A stock 5 mL syringe, filled with water, swings a model arm from inside its drum. The barrel must swivel freely as the plunger works, and it has no pivot of its own. Design the piece that gives it one.

Along the barrel from its front, and sideways from its axis:
- Barrel: 13.7 mm outside, 60 long.
- Flange: the last 1.5 mm, 24 mm across in the plane of the swing and 13.7 the other way.
- Swivel: an upright M4 bolt, 12.5 along and 11.5 to the side.

The plunger pushes with up to 17.5 N and pulls with up to 11 N. The barrel must not creep either way. Syringes wear out, so a user must be able to change one with simple tools. Room temperature, some drips. 5,000 a year.

The flange is the only thing on a smooth barrel that can take force both ways. So I lay a flat strip of 4 mm plywood along the barrel, in the plane of the swing, with a notch for the flange. The notch has 0.2 mm of play.

In a push the flange bears on the strip's solid end. In a pull it bears on a hook behind it, joined by a 3.4 mm bridge. There 11 N at 4.4 mm gives about 7 N/mm² with the direct pull, low for birch plywood.

Two cable ties, at 4 and 51 mm along, hold the barrel against the strip's edge. They carry little of the thrust, and a worn syringe comes out when they are cut. The strip is 5 mm wide.

The swivel hole is 4.3 mm, in a boss with 2.5 mm of wood all round. All of it is one profile, so a laser cuts it in a single pass with no tooling.

The model, in build123d:

```python
"""Base cradle."""

import math
from typing import NamedTuple
from build123d import *

THIN = 4
PLAY = 0.2  # of the flange in its notch
HOLE = {2: 2.9, 2.5: 2.9, 3: 3.3, 4: 4.3, 5: 5.3}  # the beam cuts clean holes down to 0.7 of the thickness
SPACER_D = {3: 6, 4: 7}  # outside of the nylon spacers for M3 and M4; the claw cradle turns on one


class Syringe(NamedTuple):
    name: str
    bore: float
    outside: float
    length: float
    stroke: float
    flange: tuple
    pad: float
    reach: float  # from the thumb pad to the pin of its clip

    @property
    def area(self):
        return math.pi * self.bore**2 / 4

    @property
    def pad_x(self):
        return self.length + NECK + PAD_T

    @property
    def pin_x(self):
        return self.pad_x + self.reach


LARGE = Syringe("10 mL", 14.5, 16, 90, 61, (25, 25), 18, 12)
SMALL = Syringe("5 mL", 12.2, 13.7, 60, 43, (24, 13.7), 13, 7)  # base, elbow and claw
FLANGE_T = 1.5
NECK = 9
PAD_T = 1.2


class Cradle(NamedTuple):
    syringe: Syringe
    pivot: Vector  # along and beside the barrel
    hole: float
    ties: tuple
    relief: float = 0  # room for a cap and clips on the barrel

    @property
    def back(self):
        return self.syringe.outside / 2 + self.relief + CRADLE_W


CRADLE_W, CRADLE_RIM, CATCH = 5, 2.5, 3.5
TIE_W = 2.5
CRADLES = {
    "base": Cradle(SMALL, Vector(12.5, 11.5), HOLE[4], (4, 51)),
    "shoulder": Cradle(LARGE, Vector(-13, 11.5), HOLE[3], (18, 77), relief=2),
    "elbow": Cradle(SMALL, Vector(-4.5, 8.5), HOLE[3], (6, 48)),
    "claw": Cradle(SMALL, Vector(7, 13), SPACER_D[4] + 0.3, (17, 51)),
}


def outline(*corners):
    """A polygon; a corner with a third number is rounded to that radius."""
    face = Face(Wire.make_polygon([Vector(*c[:2]) for c in corners]))
    for x, y, radius in (c for c in corners if len(c) == 3):
        face = face.fillet_2d(radius, [face.vertices().sort_by_distance((x, y, 0))[0]])
    return face if face.normal_at().Z > 0 else -face


def box(x, y, play=0):
    """A rectangle over the spans x and y, with play added to both sizes."""
    (x0, x1), (y0, y1), d = sorted(x), sorted(y), play / 2
    return outline((x0 - d, y0 - d), (x1 + d, y0 - d), (x1 + d, y1 + d), (x0 - d, y1 + d))


def about(middle, size):
    return middle - size / 2, middle + size / 2


def holes(diameter, *centres):
    with Locations(*centres):
        Circle(diameter / 2, mode=Mode.SUBTRACT)


cradle = CRADLES["base"]

edge, end, tip = cradle.syringe.outside / 2, cradle.syringe.length, cradle.syringe.flange[0] / 2
lead = end - FLANGE_T - CATCH
with BuildPart() as part:
    with BuildSketch():
        add(box((min(cradle.pivot.X, cradle.ties[0]), end), (edge + cradle.relief, cradle.back)))
        for x in cradle.ties:
            add(box(about(x, 2 * TIE_W), (edge, cradle.back)))
        add(outline((lead, edge), (end + CATCH, edge), (end + CATCH, tip + CATCH, 2), (lead, tip + CATCH, 2)))
        add(box((end - FLANGE_T, end), (0, tip), PLAY), mode=Mode.SUBTRACT)
        with Locations(cradle.pivot):
            Circle(cradle.hole / 2 + CRADLE_RIM)
        holes(cradle.hole, cradle.pivot)
    extrude(amount=THIN)

result = part.part
```
